This side plate of an overhead trolley hangs half a winch, 4.5 kN at worst, from two wheels, and its ends, 900 mm apart, strike buffers at y 50 (x from mid-length, y up from the rail's top, in mm). Wheel axles of 22 mm sit at x ±335, y 62.5; two winch plates butt against its back at x -12 and 285, each with M10 screws at y 20 and 100 and an 8 mm dowel at y 60; safety catches take M10 screws at x ±235, y 19 and -39; and roller holders take M12 screws at x ±423, y 62 and 98, their 52 mm rollers, on upright axes, cutting through the plate's plane up to y 3. These rollers alone hold the 260 kg trolley sideways, even when its bridge runs into buffers of 75 mm stroke at 2 m/s. A cable arm needs M8 threads at x 238 and 282, y -150, and cable clips M5 threads at x 0 and 210, y -74 and -114, and at x -280, y -74; one plate a year.

Everything bolts to one plane, so a flat plate is enough: 20 mm 6061-T6, laser-cut, then drilled, reamed for axles and dowels, and tapped in one setting so that axles, dowels and rollers line up.

- The outline is 900 mm long from y 6 to 115. At each end 140 mm is cut away below y 6, which leaves the rollers 3 mm of air.
- The middle 620 mm goes down to y -195, to take the cable arm's screws at -150.
- Two 110 mm holes save 1 kg. The full load midway between the wheels gives 4,500 x 670 / 4 = 754 N m, and the 155 mm of plate above the holes would carry that alone at 9 MPa.

The rollers' side load is much harder on it. Stopping the trolley takes 260 x 2² / (2 x 0.075) = 6.9 kN on average and about a fifth more at the peak, so 4.2 kN at each end. From the rollers at x -423 it is 411 mm to the nearest winch plate, which bends the plate out of its plane with 4,200 x 0.411 = 1,726 N m. If only the strip above y -40 carried that, the holes at x -12 would leave 125 mm of it, at 207 MPa; 6061-T6 yields at about 240.

Strength therefore sets the thickness: at 15 mm the same cautious sum gives 368 MPa, so the plate might bend for good. The 20 mm also gives the buffers an edge to strike and the axles a long seat.

The part in FreeCAD (millimetres):

```python
"""Trolley plate. It has no drive."""

import FreeCAD as App
import Part
from FreeCAD import Vector

CLEAR = {3: 3.4, 4: 4.5, 5: 5.5, 6: 6.6, 8: 9, 10: 11, 12: 13.5, 16: 17.5, 20: 22}
PLATE_T = 20
TROLLEY_HALF = 450
TROLLEY_X = 110
PLATE_TOP, PLATE_BOTTOM, PLATE_STEP, STEP_LEN = 115, -195, 6, 140
WHEEL_D = 125
WHEEL_IN = 115
ROLLER_IN = 27
HOLDER_SCREWS = (62, 98)
LUG_X = 235
LUG_SCREWS = (19, -39)
TROLLEY_TOW = 260
TOW_HOLES = 44
TOW_Y = -150
CLIP_SCREW = 16
TROLLEY_CLIPS = {"hoist": (-90, (-100, 110, 390)), "trolley": (-130, (-100, 110))}  # each motor cable's height on the trolley's plate, and its clips
BRAKE_SIDE = -165
GEAR_SIDE = 112
EDGE_SCREWS, EDGE_DOWEL = (20, 100), 60


def drilled(d, depth, x, y):
    """A hole from (x, y) on the plate's face down z."""
    return Part.makeCylinder(d / 2, depth, Vector(x, y, 0), Vector(0, 0, -1))


def carriage_plate(half, hoist, tow, clips):
    body = half - STEP_LEN
    outline = [(-half, PLATE_STEP), (-body, PLATE_STEP), (-body, PLATE_BOTTOM), (body, PLATE_BOTTOM), (body, PLATE_STEP), (half, PLATE_STEP),
               (half, PLATE_TOP), (-half, PLATE_TOP)]
    wire = Part.makePolygon([Vector(x, y, 0) for x, y in outline + outline[:1]])
    plate = Part.Face(wire).extrude(Vector(0, 0, -PLATE_T))
    plate = plate.makeFillet(10, [e for e in plate.Edges if e.BoundBox.ZLength > PLATE_T / 2])

    holes = [(2 * 55, [(s * 130, -95) for s in (-1, 1)]),
             (22, [(s * (half - WHEEL_IN), WHEEL_D / 2) for s in (-1, 1)]),
             (CLEAR[10], [(s * LUG_X, y) for s in (-1, 1) for y in LUG_SCREWS] + [(x, y) for x in hoist for y in EDGE_SCREWS]),
             (8, [(x, EDGE_DOWEL) for x in hoist] + [(x + s * TOW_HOLES / 2, TOW_Y) for x in tow for s in (-1, 1)]),
             (5, clips),
             (CLEAR[12], [(s * (half - ROLLER_IN), y) for s in (-1, 1) for y in HOLDER_SCREWS])]
    return plate.cut([drilled(d, PLATE_T, x, y) for d, points in holes for x, y in points])


HOIST_PLATES = (BRAKE_SIDE - PLATE_T / 2 - TROLLEY_X, GEAR_SIDE + PLATE_T / 2 - TROLLEY_X)

clips = [(TROLLEY_X - x, y + CLIP_SCREW) for y, row in TROLLEY_CLIPS.values() for x in row]

result = carriage_plate(TROLLEY_HALF, hoist=[-x for x in HOIST_PLATES], tow=[TROLLEY_TOW], clips=clips)
Part.show(result)
```
